- Job: carries a grapple's rotator under the two hook ears that hang on an excavator's quick coupler.
- Datum: the rotator's axis and the flat top of its head.
- Rotator: head 172 mm across; a centring spigot 99.8 mm in diameter stands 5 mm up; ten M12 threads, usable for 21 mm, on a 132 mm circle, the first straight to the back.
- Ears: 35 mm thick, inner faces 87.5 mm each side of the axis. The plate joins them.
- The coupler swings in from the front, low over the plate's front edge. Nothing may stand above the plate there.
- Load: 10 kN sideways at blades 0.95 m below, so 9.5 kN m of tilting, in any direction. Shocks while driving.
- Outdoors, wet and gritty.
- 200 a year.

The plate has to pass 9.5 kN m from ten screws into two ears. It is laser cut from S355, which welds readily to the ears, and the screw holes are drilled to size.

It is 175 mm wide, to fill the gap between the ears, and 184 mm long, which covers the 172 mm head and gives each ear a long seam.

The worst screw gets 2 × 9.5 / (10 × 0.066) = 29 kN, well under the 55 kN or so to which a grade 10.9 M12 is tightened. Counterbores 20 mm wide and 13 mm deep sink the 12 mm heads below the surface, out of the coupler's way. In 25 mm plate they leave 12 mm under the heads, so an M12 × 30 screw reaches 18 mm into the rotator.

A 100 mm recess, 5.5 mm deep, centres the plate on the spigot and clears its end by 0.5 mm. The top front edge is bevelled 8 mm for the coupler; the room there must still be tried on a master.

The part in build123d (millimetres):

```python
"""Base plate."""

from math import cos, radians, sin
from build123d import *

def polar(radius, angle, centre=(0, 0)):
    return centre[0] + radius * cos(radians(angle)), centre[1] + radius * sin(radians(angle))


def bolt_circle(radius, count, start):
    return [polar(radius, start + 360 * k / count) for k in range(count)]


M8, M10, M12 = (8, 1.25), (10, 1.5), (12, 1.75)
CLEAR = {M8: 9, M10: 11, M12: 13.5}
PILOT_D, PILOT_L = 100, 5
TOP_SCREWS = bolt_circle(66, 10, 90)
EAR_GAP = 175
BASE_L, BASE_T, BASE_BEVEL, CAP_SINK = 184, 25, 8, (20, 13)
STANDING = (Align.CENTER, Align.CENTER, Align.MIN)

with BuildPart() as plate:
    Box(EAR_GAP, BASE_L, BASE_T, align=STANDING)
    chamfer(plate.edges().group_by(Axis.Z)[-1].sort_by(Axis.Y)[0], BASE_BEVEL)  # it stays under the ears' edges, where the coupler swings in
    Cylinder(PILOT_D / 2, PILOT_L + 0.5, align=STANDING, mode=Mode.SUBTRACT)
    with Locations((0, 0, BASE_T)), Locations(*TOP_SCREWS):
        CounterBoreHole(CLEAR[M12] / 2, CAP_SINK[0] / 2, CAP_SINK[1])

result = plate.part
```
